This spring runs along the bottom of a prosthetic foot and links the ball to the heel. Lengths count back from the midpoint between its two toe bolts, M5 and 14 mm apart in line, whose heads must be flush underneath. An upper foot spring lies on it as far as 18 mm back. At 165 mm a soft cushion, 30 mm square, presses on its top and gives 9 mm at heel strike. The heel seat is parallel to the toe seat and 12.7 mm higher, to suit a shoe. The foot's rubber shell has room from 30 mm ahead to 190 mm behind, 65 mm wide at the ball and, level with the spring's underside, about 43 at the heel, and is shaped to hold both ends. The wearer puts 1,230 N on ball or heel. It may get damp; 1,500 a year.

The spring must follow the cushion's 9 mm at every step without taking a set. Over the free 147 mm from the upper spring's end to the cushion, a 4.76 mm leaf of 7075 of even width bears 1.5 × 71,700 × 4.76 × 9 / 147² = 213 MPa, well below its yield. Its fatigue life is to be tested.

The blank is cut by laser from plate. Two bends of 12°, up and down again with 50 mm inside radius, raise the heel by 12.7 mm and keep both seats parallel.

The leaf runs from 21 mm ahead of the datum to about 186 mm behind it. It is 56 mm wide at the ball, to spread the load sideways, narrows to 30 mm in the arch, and widens to 40 mm with a round end under the cushion. A slot 6 mm wide splits the toe edge. The bolt holes are countersunk at 90° from below.

CAD program (OpenSCAD, mm):

```openscad
// Sole spring. x points to the heel and z up; the midpoint between the toe bolts is at x = -65, and the toe seat's underside at z = 4.5.

$fn = 96;
eps = 0.01;

SOLE_START = [-86, 4.5];
SOLE_T = 4.76;
SOLE_W = 40;
SOLE_BEND_R = 50;
SOLE_RUN = [[49, 12], [50, -12], [87, 0]];  // each straight and the bend after it
TOE_PLATE_W = 56;
TOE_SPLIT = [6, 6];
SOLE_WIDTHS = [[0, 44], [12, TOE_PLATE_W], [34, TOE_PLATE_W], [60, 43], [125, 30], [150, 30], [172, SOLE_W]];  // along it from the toe
BALL_X = -65;
TOE_BOLT_PITCH = 14;
TOE_BOLT_D = 5;
SIDES = [-1, 1];
BEND_STEPS = 12;

function reverse(list) = [for (i = [len(list) - 1 : -1 : 0]) list[i]];
function unit(v) = v / norm(v);
function normal(angle) = [-sin(angle), cos(angle)];

// A bent leaf's side view: the line at height z above its underside, from place on.
function leaf(z, thick, radius, run, place, angle = 0, i = 0) =
    i == len(run) ? [] :
    let (
        bend = run[i][1],
        steps = bend == 0 ? 0 : BEND_STEPS,
        to_centre = bend > 0 ? radius + thick : -radius,
        centre = place + run[i][0] * [cos(angle), sin(angle)] + to_centre * normal(angle),
        next = angle + bend
    )
    concat(
        [for (k = [0 : steps]) centre + (z - to_centre) * normal(angle + bend * k / BEND_STEPS)],
        leaf(z, thick, radius, run, centre - to_centre * normal(next), next, i + 1)
    );

// The arc that rounds the corner p between its neighbours a and b.
function fillet(a, p, b, r) =
    let (
        u = unit(a - p),
        v = unit(b - p),
        half = acos(u * v) / 2,
        centre = p + unit(u + v) * r / sin(half),
        from = p + u * r / tan(half) - centre,
        start = atan2(from[1], from[0]),
        sweep = sign(cross(p - a, b - p)) * (180 - 2 * half),
        steps = ceil($fn * abs(sweep) / 360)
    )
    [for (k = [0 : steps]) centre + r * [cos(start + sweep * k / steps), sin(start + sweep * k / steps)]];

SOLE_UNDER = leaf(0, SOLE_T, SOLE_BEND_R, SOLE_RUN, SOLE_START);
SOLE_OVER = leaf(SOLE_T, SOLE_T, SOLE_BEND_R, SOLE_RUN, SOLE_START);
SOLE_L = SOLE_UNDER[len(SOLE_UNDER) - 1][0] - SOLE_START[0];

// The side view, run out a little past the toe and the heel.
module sole_side() {
    heel = [SOLE_START[0] + SOLE_L + eps, SOLE_UNDER[len(SOLE_UNDER) - 1][1]];
    toe = SOLE_START - [eps, 0];
    polygon(concat(
        [toe], SOLE_UNDER, [heel],
        [heel + [0, SOLE_T]], reverse(SOLE_OVER), [toe + [0, SOLE_T]]
    ));
}

// The sole spring from above, from its toe end: a wide split toe, a waist and a round heel.
module sole_plan(length) {
    widths = concat(SOLE_WIDTHS, [[length, SOLE_W]]);
    corners = concat(
        [for (w = widths) [w[0], -w[1] / 2]],
        [for (w = reverse(widths)) [w[0], w[1] / 2]]
    );
    n = len(corners);
    difference() {
        polygon([
            for (i = [0 : n - 1])
                let (r = corners[i][0] == length ? 18 : 8)
                each fillet(corners[(i + n - 1) % n], corners[i], corners[(i + 1) % n], r)
        ]);
        hull()
            for (side = SIDES)
                translate([side * (TOE_SPLIT[1] - TOE_SPLIT[0] / 2), 0])
                    circle(d = TOE_SPLIT[0]);
    }
}

// A bolt hole, countersunk from the underside.
module toe_hole() {
    sink_r = 1.12 * TOE_BOLT_D;
    translate([0, 0, -eps]) {
        cylinder(r = TOE_BOLT_D / 2 + 0.25, h = SOLE_T + 2 * eps);
        cylinder(r1 = sink_r + eps, r2 = 0, h = sink_r + eps);
    }
}

difference() {
    intersection() {
        rotate([90, 0, 0])
            linear_extrude(2 * TOE_PLATE_W, center = true)
                sole_side();
        translate([SOLE_START[0], 0, 0])
            linear_extrude(40)
                sole_plan(SOLE_L);
    }
    for (side = SIDES)
        translate([BALL_X + side * TOE_BOLT_PITCH / 2, 0, SOLE_START[1]])
            toe_hole();
}
```
